- Lets a pipetting head with 96 tips at 9 mm pitch reach all rows of a 384-well plate. The user pushes the plate between two positions.
- Datum: centre and floor of the deck nest in which the tray stands.
- Nest: 128.4 x 86.2 mm, 2.5 mm deep, corners relieved.
- Plate: base 127.76 x 85.48 mm. It must stand at y = -2.25 or +2.25 mm, and at x = 0; the machine makes the offset along x.
- A leaf spring, 52 mm long, presses the plate towards -x with 4 N. Two M2.5 screws hold it from the +x side, at y = ±4, height 5.3. Its arms need room to bend outwards.
- Neighbouring ware begins at x = ±69; the deck ends at y = ±51.
- Plate and tray lift out by hand, upwards.
- Ethanol and water.
- 150 a year.

The walls themselves are the stops. The pocket is 89.98 mm across, the plate's 85.48 mm plus 4.5, so pushing the plate against the front or rear wall sets it at ±2.25 mm. Along x only the left wall counts. It stands at -63.88 mm, half a plate from the centre, and the spring holds the plate there.

I mill the tray from aluminium plate, since these walls have to be true to each other and to the foot. The foot is 128.3 x 86.1 mm, 0.1 mm under the nest. At 3 mm it is deeper than the nest, so the body stands 0.5 mm clear of the deck.

The body is 133 x 94 mm and leaves 2.5 mm to the next ware. Its floor lies at 8 mm, thick enough for the M2.5 threads in its side. The right wall is cut away over 60 mm at its inside and 64 mm at its outside, so the spring's arms can bend outwards. The pocket is 2.5 mm deep, with relieved corners and a 0.6 mm lead-in.

The model, in CadQuery:

```python
"""Offset tray."""

import cadquery as cq

TAPPED = {2.5: 8, 3: 10, 4: 12, 5: 17}  # depth of blind holes
SBS_L, SBS_W, SBS_R, PITCH = 127.76, 85.48, 3.2, 9
SHIFT = PITCH / 2
TRAY_H = 10.5
TRAY_FOOT = 3
TRAY_PLAY = 0.1
LEAF = (52, 5)
LEAF_BITE = 0.5
LEAF_X = SBS_L / 2 - LEAF_BITE
LEAF_BOLTS = [(-4, 5.3), (4, 5.3)]
NEST_L = 128.4
NEST_W = 86.2
NEST_DEPTH = 2.5
LEAD_IN = 0.6
TRAY_NEST = (NEST_L - SBS_L) / 2, SBS_W + SHIFT  # its middle and width


def slab(length, width, height, r, origin, centered=(True, True, False)):
    """A block with rounded upright edges, standing on its origin."""
    return (
        cq.Workplane("XY", origin=origin)
        .box(length, width, height, centered=centered)
        .edges("|Z")
        .fillet(r)
    )


nest_x, nest_width = TRAY_NEST

foot = slab(NEST_L - TRAY_PLAY, NEST_W - TRAY_PLAY, TRAY_FOOT, SBS_R, (0, 0, 0))
tray = foot.union(
    slab(NEST_L + 4.6, SBS_W + SHIFT + 4, TRAY_H - TRAY_FOOT, 2, (0, 0, TRAY_FOOT))
)

# SBS nest with relieved corners and a lead-in
tray = tray.cut(
    slab(NEST_L, nest_width, NEST_DEPTH, 3, (nest_x, 0, TRAY_H - NEST_DEPTH))
)
tray = (
    tray.faces(">Z")
    .edges(cq.selectors.BoxSelector((-65, -46, TRAY_H - 1), (65, 46, TRAY_H + 1)))
    .chamfer(LEAD_IN)
)
reliefs = (
    cq.Workplane("XY", origin=(nest_x, 0, TRAY_H))
    .rarray(NEST_L - 4, nest_width - 4, 2, 2)
    .circle(6 / 2)
    .extrude(-NEST_DEPTH)
)
tray = tray.cut(reliefs)

# Seat of the leaf and its blind threads
tray = tray.cut(
    slab(NEST_L - LEAF_X, LEAF[0] + 14, TRAY_H, 6.5, (LEAF_X, 0, 0), (False, True, False))
)
threads = (
    cq.Workplane("YZ", origin=(LEAF_X, 0, 0))
    .pushPoints(LEAF_BOLTS)
    .circle(2.5 / 2)
    .extrude(-TAPPED[2.5])
)
result = tray.cut(threads)
```
